A bicycle shifter's mechanism is closed from below by this shell. Sizes in mm from the central post (x to the handlebar, y inboard) and from the joint with the upper shell (z up).

- Yearly need: 300,000. Rain, grit and salt.
- Three 2.6 screws pass up into the upper shell at (-14.9, -17.1), (19.2, 9.5), (-14.4, 17).
- A 12.35 hub turns on the axis and leaves downward.
- A return spring, 25.6 outside, and a 15.6 bush round the hub both need a seat at z -8.6. The spring has no other guide.
- A lever carrier sweeps 26.2 from the post toward +y, down to z -3.1.
- A 1.5 thick trigger arm, underside at z -4.7, leaves toward -y between x -7 and 4.2. It swings 21 degrees toward +x, where its notch must stop on a 1.1 radius about (11.8, -19.2), with about 70 N.
- New cables, head 4.4, enter on the line x 15, z 3.5 from the -y side; an M6 plug closes the way.
- For this port the upper shell is open between x 10.4 and 19.6, from y -13.3 outward. The handlebar bracket passes over it, underside at z 9.3.
- The upper shell's 10 mm cable outlet lies on that line from y 26.7.

One moulding in PA6-GF30 can be shell, spring seat, trigger stop and cable port together. Walls are 1.6 mm, with 1 degree of draft.

The floor is dished to z -9.7. A recess in it, 26.8 mm across, gives the spring 0.6 mm of room all round and keeps it centred; 1.1 mm of floor remains below. The hub passes through a 13.7 mm hole.

The trigger's window has its sill 0.4 mm under the arm. Beside it stands the port block, whose rounded front edge is the trigger's stop, so no extra piece is needed. A slide cores the port, which is then tapped M6; the 5 mm core passes the cable's head. The block would be a thick lump, so a 4 mm pocket cores it from below and leaves 1.6 mm under the thread.

A rib at the far side forms the lower half of the funnel that guides a new cable into the outlet.

The part in CadQuery (millimetres):

```python
"""Cover."""

import math
import cadquery as cq

PLAY, FLOAT = 0.1, 0.3  # comes off each shaft; room at the ends and sides of what turns
WALL, DRAFT, SEAM_EDGE = 1.6, 1, 0.3
SHELL_R, SIDE_X, BACK_Y, FRONT_ROOM = 20.3, 22, 31, 0.4
COVER_Z, DISH_Z, DISH_R = -6.7, -9.7, (14, 17.2)
SPRING_FLOOR, SPRING_SEAT_R = -8.6, 13.4  # inside the dish, which centres the lever's spring
CASE_SCREWS = [(-14.9, -17.1), (19.2, 9.5), (-14.4, 17)]
CASE_SCREW_D = 2.6
BOSS_R = 2.6
CORNER_R = 3.3
WINDOW_X = -11.5
SILL_Z = -5.1
PORT_X, PORT_Y, PORT_EDGE, PORT_SINK, PORT_DEPTH = (10.7, 19.3), (-20.3, -13.6), 1.1, 0.3, 8.3  # its front edge stops the trigger
OUTLET_D, OUTLET_Y = 10, (BACK_Y - 4.3, BACK_Y + 10)  # tapped M6 through, for the cable adjuster
FUNNEL_D, FUNNEL_L = 8.5, 2.5  # half in each shell, it leads a new cable into the adjuster
FOOT_Z = 9.3
WRAP_R = 15
CABLE_Z = 3.5
THREAD_D = 6
TAP_D = 5
PLUG_D = 6.5
HUB_D = 12.5


def polar(radius, angle):
    return cq.Vector(radius * math.cos(math.radians(angle)), radius * math.sin(math.radians(angle)))


CENTRE = (0, 0)


def belt(*wheels):
    """The outline of a belt that runs anticlockwise round wheels (centre, radius)."""
    wheels = [(cq.Vector(*c), r) for c, r in wheels]
    pairs = list(zip(wheels, wheels[1:] + wheels[:1]))
    normals = [math.degrees(math.atan2((b - a).y, (b - a).x) - math.acos(round((ra - rb) / (b - a).Length, 12))) for (a, ra), (b, rb) in pairs]
    start = wheels[0][0] + polar(wheels[0][1], normals[-1])
    path = cq.Workplane("XY").moveTo(start.x, start.y)
    for k, ((a, ra), (b, rb)) in enumerate(pairs):
        turn = (normals[k] - normals[k - 1]) % 360
        leaves, lands = a + polar(ra, normals[k]), b + polar(rb, normals[k])
        path = path.threePointArc(a + polar(ra, normals[k] - turn / 2), leaves)
        if (lands - leaves).Length > 1e-6:
            path = path.lineTo(lands.x, lands.y)
    return path.close()


def rounded(x, y, width, depth, radius):
    """A rounded rectangle with its low corner at x, y."""
    x0, x1, y0, y1 = x + radius, x + width - radius, y + radius, y + depth - radius
    return belt(*[(c, radius) for c in ((x0, y0), (x1, y0), (x1, y1), (x0, y1))])


def across(y, z=CABLE_Z):
    """The plane square to the cable, facing the outlet."""
    return cq.Plane(origin=(WRAP_R, y, z), xDir=(1, 0, 0), normal=(0, 1, 0))


def outline(inset=0):
    """Both shells at the seam."""
    wheels = [((SIDE_X - CORNER_R, -11.5), CORNER_R), ((SIDE_X - CORNER_R, BACK_Y - CORNER_R), CORNER_R), ((-4, BACK_Y - 13.5), 13.5),
              (CENTRE, SHELL_R), (CASE_SCREWS[0], CORNER_R), ((0, -FRONT_ROOM), SHELL_R)]
    return belt(*[(c, r - inset) for c, r in wheels])


def port_plan():
    return rounded(PORT_X[0], PORT_Y[0], PORT_X[1] - PORT_X[0], PORT_Y[1] - PORT_Y[0], PORT_EDGE)


def cone(bottom, top, height, at, axis=(0, 0, 1)):
    return cq.Workplane(obj=cq.Solid.makeCone(bottom, top, height, cq.Vector(*at), cq.Vector(*axis)))


def outlet(grow=0):
    return cone(OUTLET_D / 2 + grow, OUTLET_D / 2 + grow - 0.25, OUTLET_Y[1] - OUTLET_Y[0], (WRAP_R, OUTLET_Y[0], CABLE_Z), (0, 1, 0))


def funnel():
    return cone(FUNNEL_D / 2, TAP_D / 2, FUNNEL_L, (WRAP_R, OUTLET_Y[0] - FUNNEL_L, CABLE_Z), (0, 1, 0))


def dished(inset):
    body = outline(inset).extrude(COVER_Z + inset, taper=DRAFT).faces("<Z").edges().fillet(0.4)
    return body.union(cone(DISH_R[0] - 0.4 * inset, DISH_R[1] - 0.4 * inset, COVER_Z - DISH_Z, (0, 0, DISH_Z + inset)))


def port_pocket():
    """Cores the port's block from below."""
    return cone(2, 1.9, CABLE_Z - THREAD_D / 2 - WALL - COVER_Z, (sum(PORT_X) / 2, sum(PORT_Y) / 2, COVER_Z))


def window():
    """The trigger's window, up from its sill."""
    return (
        cq.Workplane("XY", origin=(WINDOW_X, -10 - SHELL_R, SILL_Z))
        .rect(PORT_X[0] + 1 - WINDOW_X, SHELL_R, centered=False)
        .extrude(-SILL_Z, taper=-DRAFT)
    )


bore = THREAD_D

port = (
    port_plan().extrude(FOOT_Z - 0.2, taper=DRAFT)
    .union(port_plan().extrude(COVER_Z, taper=DRAFT))
    .cut(cone(SHELL_R - WALL - 0.1, SHELL_R - WALL + 0.2, FOOT_Z - COVER_Z, (0, 0, COVER_Z)))
)


def rib_block(top, width):
    return (
        rounded(WRAP_R - FUNNEL_D / 2 - 0.3, OUTLET_Y[0] - FUNNEL_L + 0.1, width, FUNNEL_L - 0.5, 0.6)
        .extrude(COVER_Z + 1 - top, taper=-DRAFT / 2)
        .translate((0, 0, top))
    )


# the funnel's lower half
rib = (
    rib_block(CABLE_Z - PLAY, FUNNEL_D + 1)
    .union(rib_block(0, FUNNEL_D + 2.5))  # below the seam it runs into the wall
    .cut(funnel())
)

cover = (
    dished(0)
    .faces(">Z").edges().chamfer(SEAM_EDGE)
    .cut(dished(WALL))
    .cut(window())
    .cut(outlet(0.2))
    .union(port)
    .union(rib)
    .cut(port_pocket())
)
for x, y in CASE_SCREWS:
    cover = cover.union(cone(BOSS_R, BOSS_R - 0.1, -COVER_Z - 1, (x, y, COVER_Z + 1)))
cover = (
    cover
    .cut(cone(SPRING_SEAT_R, SPRING_SEAT_R + 0.3, 1, (0, 0, SPRING_FLOOR)))
    .cut(cq.Workplane("XY").circle(HUB_D / 2 + 2 * FLOAT).extrude(DISH_Z))
    .cut(cq.Workplane("XY").pushPoints(CASE_SCREWS).circle(CASE_SCREW_D / 2 + 0.15).extrude(COVER_Z))
    .cut(cq.Workplane(across(PORT_Y[0])).circle(PLUG_D / 2 + 0.15).extrude(PORT_SINK, both=True))
    .cut(cq.Workplane(across(PORT_Y[0])).circle(bore / 2).extrude(PORT_DEPTH))
)

result = cover
```
